- Needed: 200 a year, one per machine.
- A drain gate in an oil tank is pulled up by a rod with a ball knob. This part guides the rod where it passes the tank's cover, and holds the gate at any height by friction.
- Rod: stainless steel, 14 mm, upright. With gate and knob it weighs about 0.75 kg.
- Cover: 2 mm steel sheet with a 24.5 mm hole on the rod's axis. Datum is its underside.
- An O-ring 13 x 3 mm is to grip and wipe the rod.
- The part also ends the lift at 45 mm. A 4 mm cross pin, 24 mm long, sits in the rod; with the gate shut, its upper edge is 55 mm below datum.
- Room below the cover: 20 mm from the axis on one side, 25 mm on the other. Above it, the knob comes down to 99 mm over datum.
- Moved by hand, in oil mist and splashes.

Three jobs meet here: guide, brake and end stop. One turned piece does all three.

Brass C360 runs against a stainless rod without seizing, cuts freely and needs no coating in oil. The bore is 14.2 mm, so the rod slides with 0.2 mm of play.

The O-ring sits in an internal groove 4 mm wide and 18.8 mm across. That leaves 2.4 mm for a 3 mm cord, a squeeze of 20 %. Its drag must carry 0.75 x 9.81 = 7.4 N, which is to be tested.

A 2 mm sheet is too thin to hold a thread, so the bush clamps it. A 34 mm collar lies on top, and an M24 x 1.5 thread takes a round nut from below. A relief under the collar lets it seat flat.

The lower end stands 10 mm below the cover's underside. The cross pin meets it after 55 - 10 = 45 mm of lift.

The model, in FreeCAD:

```python
"""Rod bush. Guides a gate's rod; the O-ring in its groove wipes the rod and drags on it."""

import math
import FreeCAD as App
import Part
from FreeCAD import Vector

SKIN = 2
ROD_D = 14
ROD_BUSH_D = 34
ROD_BUSH_DROP = 10
ROD_GROOVE = (-3, -7)


def turned(points):
    """Revolves an outline of (diameter, z) about z."""
    outline = [Vector(d / 2, 0, z) for d, z in points]
    face = Part.Face(Part.makePolygon(outline + outline[:1]))
    return face.revolve(Vector(0, 0, 0), Vector(0, 0, 1), 360)


def stud(d, pitch, shoulder, tip):
    """The outline of a turned thread, from the relief at its shoulder to its chamfered tip."""
    way, core = math.copysign(1, tip - shoulder), round(d - 1.6 * pitch, 1)
    return [(core, shoulder), (core, shoulder + way * 2 * pitch), (d, shoulder + way * 2 * pitch), (d, tip - way), (d - 2, tip)]


top = 6

bore, groove, (upper, lower) = ROD_D + 0.2, ROD_D + 4.8, ROD_GROOVE
bush = turned([(bore, -ROD_BUSH_DROP), *reversed(stud(24, 1.5, SKIN, -ROD_BUSH_DROP)), (ROD_BUSH_D, SKIN), (ROD_BUSH_D, top - 1), (ROD_BUSH_D - 2, top), (bore, top),
               (bore, upper), (groove, upper), (groove, lower), (bore, lower)])

result = bush
Part.show(result)
```
